- Front half of a model car's body, over the electronics; taken off often, without tools. One a year.
- Datum: x from the middle, y rearward from the front axle, z from the floor.
- Deck: top at z = 91.9; steel cap screws, heads 5.5 diameter and 3 high, at x = ±85.5, y = 30 and 112.
- Side rails along the deck: |x| = 90 to 92, up to z = 98.
- Computer's cooler: up to z = 118.5, |x| below 35, from y = 67 rearward.
- Hatch over the computer: screws 2.2 at x = ±43, y = 92 and 122, seats at z = 136.3.
- Lamps: faces from |x| = 40 to 81.5, z = 98 to 112, at the nose.
- Portal legs: |x| = 86 to 90, y = 134 to 154. The rear shell meets this one at y = 144.
- Camera at y = 139, z = 166: stay below its line to the floor at y = -437.
- Knocks by hand.

It is a thin faceted cover, made once, with bosses inside and openings on several sides. Sintered PA12 needs no mould or supports for that.

The deck's screw heads do two jobs. Four bosses reach down over them, each with a magnet 6 x 3. The boss ends in a cup 1.5 deep, so the head locates the shell and the magnet only has to hold it down. Fully round bosses would pass the side rails by only 0.2, and the heads have 0.35 of play in the cups: a rail would stop the shell first, and a shell sintered 0.4 too wide would jam between the rails. So each boss has a flat on its outer side at |x| = 89.4, below z = 101; that leaves 0.6 to the rail and a wall of 0.8 beside the magnet.

The wall is about 1.5 thick and the facets stiffen it. The roof reaches 136, and its underside clears the cooler by about 15. The nose drops to 116.5 at its upper edge, about 8 under the camera's line, and to 101 at its rim; the whole shell stays at least 7 under that line.

A large opening in the roof gives access to the computer. Beside it four bosses with 1.7 pilot holes take the hatch's screws. The lamps stand in cut-outs with about 1 mm of gap, and notches at the rear corners pass the portal's legs. The edge stops 0.3 short of the joint with the rear shell.

The part in FreeCAD (millimetres):

```python
"""Front shell."""

import FreeCAD as App
import Part
from FreeCAD import Vector

WHEELBASE = 257
M3 = 3
PILOT_22 = 1.7
LEAD_IN = 0.3
FRAME_HALF, FRAME_Z, FRAME_TOP = 90, 88, 98
RAIL_T = 2
DECK_Z, DECK_T = FRAME_Z + RAIL_T, 1.9
DECK_TOP = DECK_Z + DECK_T
DECK_SCREWS = [(x, y) for x in (-85.5, 85.5) for y in (30, 112, 176, 230)]
PORTAL_Y = 144
UPRIGHT_W = 20
UPRIGHT_T = 4
UPRIGHT_X = FRAME_HALF - UPRIGHT_T
SHELL_Z, SHELL_WALL, SHELL_SEAM = 101, 1.5, 0.3
SHELL_HALF = 92
SHELL_RIM = {"a": (0, -16), "b": (29, -14), "c": (41, -11), "d": (SHELL_HALF, -8), "e": (SHELL_HALF, PORTAL_Y + 6), "f": (SHELL_HALF, 265), "g": (40, 269),
             "h": (0, 271)}
SHELL_CORNERS = {"T": (0, -9, 114), "V": (30, -5, 108), "B": (33, -4.5, 116.5), "E": (44, -8.5, 112), "F": (85, -4, 116), "M": (0, 40, 130),
                 "K": (52, 42, 128.5), "S": (72, 36, 124),
                 "H": (0, 70, 136), "G": (46, 70, 135), "L": (85, 150, 119), "U": (72, 150, 128), "N": (46, 215, 135), "O": (0, 215, 136), "P": (72, 235, 125),
                 "Q": (40, 256, 124),
                 "R": (0, 256, 124), "W": (85, 261, 116), "Y": (44, 265, 114)}
SHELL_FACETS = ("abT TbV bcV VcE VEB TVB cdF cFE TKM TBK BSK BES EFS MKG MGH KSG SUG SFL SLU Fde FeL HGNO GUN UPN ULP LWP Lef LfW ONQ OQR NPQ PWQ QWY "
                "WfY fgY ghR gRQ gQY")
BONNET = [(0, -8), (50, 43), (50, 128)]
BONNET_LAP = 10
BONNET_SCREWS = [(x, y) for x in (-43, 43) for y in (92, 122)]
BONNET_BOSS = (6, 129, 134.5)
MAGNET_D, MAGNET_T, MAGNET_BOSS, MAGNET_CUP = 6, 3, 8.6, 1.5  # each boss cups a screw's head so deep
MAGNET_FLAT = FRAME_HALF - 0.6  # x of the bosses' flats: more room to the side rails than the heads have in the cups
LAMP_FACE = [(40, FRAME_TOP), (81.5, FRAME_TOP), (80, 112), (45.5, 107)]
Z = Vector(0, 0, 1)


def block(x0, x1, y0, y1, z0, z1):
    return Part.makeBox(abs(x1 - x0), abs(y1 - y0), abs(z1 - z0), Vector(min(x0, x1), min(y0, y1), min(z0, z1)))


def boss(start, way, d, length):
    return Part.makeCylinder(d / 2, length, Vector(*start), way)


def lead_in(mouth, way, d):
    """Chamfers the mouth of a bore that runs along way."""
    return Part.makeCone(d / 2 + LEAD_IN, d / 2 - LEAD_IN, 2 * LEAD_IN, Vector(*mouth), way)


def outline(points):
    """A closed outline."""
    return Part.Face(Part.makePolygon([*points, points[0]]))


def both_sides(half):
    """The corners of the +x side, and their mirror images."""
    return [*half, *[(-c[0], *c[1:]) for c in reversed(half) if c[0]]]


def along_z(corners, z0, z1):
    return outline([Vector(x, y, z0) for x, y in corners]).extrude(Vector(0, 0, z1 - z0))


def along_y(corners, y0, y1):
    """The corners lie in x and z."""
    return outline([Vector(x, y0, z) for x, z in corners]).extrude(Vector(0, y1 - y0, 0))


def hull(inset=0.0, lift=0.0):
    """The body's facets as one solid, drawn in by inset and raised by lift."""
    middle = WHEELBASE / 2
    corners = {**{name: (x, y, SHELL_Z) for name, (x, y) in SHELL_RIM.items()}, **SHELL_CORNERS}

    def point(side, x, y, z):
        return Vector(side * x * (1 - inset / SHELL_HALF), middle + (y - middle) * (1 - inset / (middle + 12)), z + lift)

    rings = [[point(side, *corners[name]) for name in facet] for facet in SHELL_FACETS.split() for side in (-1, 1)]
    rings.append([point(1, *c) for c in both_sides([corners[name] for name in SHELL_RIM])])
    solid = Part.Solid(Part.Shell([outline(ring) for ring in rings]))
    if solid.Volume < 0:
        solid.reverse()
    return solid


def bonnet_plan(inset=0):
    (_, tip), (x, knee), (_, back) = BONNET
    return both_sides([(0, tip + 1.5 * inset), (x - inset, knee + inset / 2), (x - inset, back - inset)])


def make_front_shell():
    """The half of the body over the front axle; it holds by magnets on the deck's screws, whose heads locate it."""
    seat = DECK_TOP + M3
    mouth = seat - MAGNET_CUP
    posts = [(x, y) for x, y in DECK_SCREWS if y < PORTAL_Y]

    room = hull(SHELL_WALL - 0.2, -SHELL_WALL)
    for x, y in posts:
        room = room.cut(boss((x, y, seat), Z, MAGNET_BOSS, 40))

    skin = hull().cut(room)
    for x, y in posts:
        skin = skin.fuse(boss((x, y, mouth), Z, MAGNET_BOSS, SHELL_Z - mouth)).removeSplitter()
        skin = skin.cut(boss((x, y, mouth), Z, MAGNET_D + 0.2, MAGNET_CUP + MAGNET_T))
        skin = skin.cut(lead_in((x, y, mouth), Z, MAGNET_D + 0.2))
    skin = skin.cut(block(-100, 100, PORTAL_Y - SHELL_SEAM, PORTAL_Y + 200, 80, 150))
    for side in (-1, 1):
        gap = [(side * (x + dx), z + dz) for (x, z), (dx, dz) in zip(LAMP_FACE, ((-1, 0), (0.8, 0), (0.8, 0.9), (-0.5, 0.9)))]
        skin = skin.cut(along_y(gap, -20, 1))
        skin = skin.cut(block(side * (UPRIGHT_X - 5), side * 100, PORTAL_Y - UPRIGHT_W / 2 - 5, PORTAL_Y + UPRIGHT_W / 2 + 0.6, 80, 150))
        skin = skin.cut(block(side * MAGNET_FLAT, side * FRAME_HALF, 0, WHEELBASE, FRAME_Z, SHELL_Z))  # the flats on the bosses

    skin = skin.cut(along_z(bonnet_plan(BONNET_LAP), SHELL_Z + 4, SHELL_Z + 50))
    d, low, high = BONNET_BOSS
    for point in BONNET_SCREWS:
        skin = skin.fuse(boss((*point, low), Z, d, high - low)).removeSplitter()
        skin = skin.cut(boss((*point, low), Z, PILOT_22, 10))
    return skin.removeSplitter()


result = make_front_shell()
Part.show(result)
```
